- Closes an empty round pocket in the side of a gripper body and keeps dirt off two guide shafts behind it.
- Datum: the body's side face, depths measured inward.
- The pocket's mouth is 31.75 mm in diameter, with a seat at 3.8 mm depth. Below that it is 24 mm wide and 12.5 mm deep.
- A retaining ring holds the cover. Its inner side lies at 2 mm depth, and its opening is 26.8 mm at the narrowest.
- Two 9.48 mm shafts slide past at 9 mm depth, with their axes 13.5 mm either side of the pocket's centre. Their bores in the body are 12.7 mm wide, reach up to 2.65 mm depth and cut through the seat, so that two arcs of it are left.
- Nothing may stand out of the side face.
- No air pressure and no load. 500 a year.

With no pressure behind it, the cover needs only to fit closely and stay in place. It is turned from 6061-T6, with hub, seat and rim in one chucking.

The rim is 31.6 mm in diameter, a slip fit in the mouth, and 1.7 mm thick. That leaves 0.1 mm under the retaining ring, so the ring always snaps into its groove. Where the shafts' bores cut the seat away, the rim still has about 0.5 mm of the mouth's wall beside it, and it clears the shafts by about 0.5 mm.

A 15.4 mm boss rises 1.7 mm through the ring's opening and stops 0.4 mm below the body's face. On the inside a 15 mm hub goes 6 mm down between the shafts, with about 1.3 mm to each.

The boss has a 4.2 mm hole, 7 mm deep. The hub gives it the depth to stay blind, with about 1.6 mm left under the drill point, so no dirt gets through to the shafts.

CAD program (CadQuery, mm):

```python
"""Pinion cover. Origin in the face that lies on its seat; the boss points to +Z."""

from math import radians, tan
import cadquery as cq

DRILL_POINT = 140
LEAD = 0.3  # lead-in at bores and spigots
EDGE = 0.25  # break at the hole's mouth
COVER_BORE = 31.75
COVER_T = 1.7
COVER_D = COVER_BORE - 0.15  # slip fit
COVER_BOSS_D, COVER_BOSS_H, COVER_HOLE = 15.4, 1.7, 4.2
COVER_HUB_D, COVER_HUB_L = 15, 6
COVER_HOLE_DEPTH = 7  # blind: keeps dirt from the pocket and the front shafts


def point_length(d):
    return d / 2 / tan(radians(DRILL_POINT / 2))


def drilled_hole(d, depth, z, edge):
    r = d / 2
    return (
        cq.Workplane("XZ")
        .polyline(
            [
                (0, z),
                (r + edge, z),
                (r, z - edge),
                (r, z - depth),
                (0, z - depth - point_length(d)),
            ]
        )
        .close()
        .revolve(360, (0, 0, 0), (0, 1, 0))
    )


top = COVER_T + COVER_BOSS_H
cover = (
    cq.Workplane("XY")
    .circle(COVER_D / 2)
    .extrude(COVER_T)
    .faces("<Z")
    .edges()
    .chamfer(LEAD)
    .faces(">Z")
    .workplane()
    .circle(COVER_BOSS_D / 2)
    .extrude(COVER_BOSS_H)
    .faces(">Z")
    .edges()
    .chamfer(LEAD)
    .faces("<Z")
    .workplane()
    .circle(COVER_HUB_D / 2)
    .extrude(COVER_HUB_L)
    .faces("<Z")
    .edges()
    .chamfer(LEAD)
)

result = cover.cut(drilled_hole(COVER_HOLE, COVER_HOLE_DEPTH, top, EDGE))
```
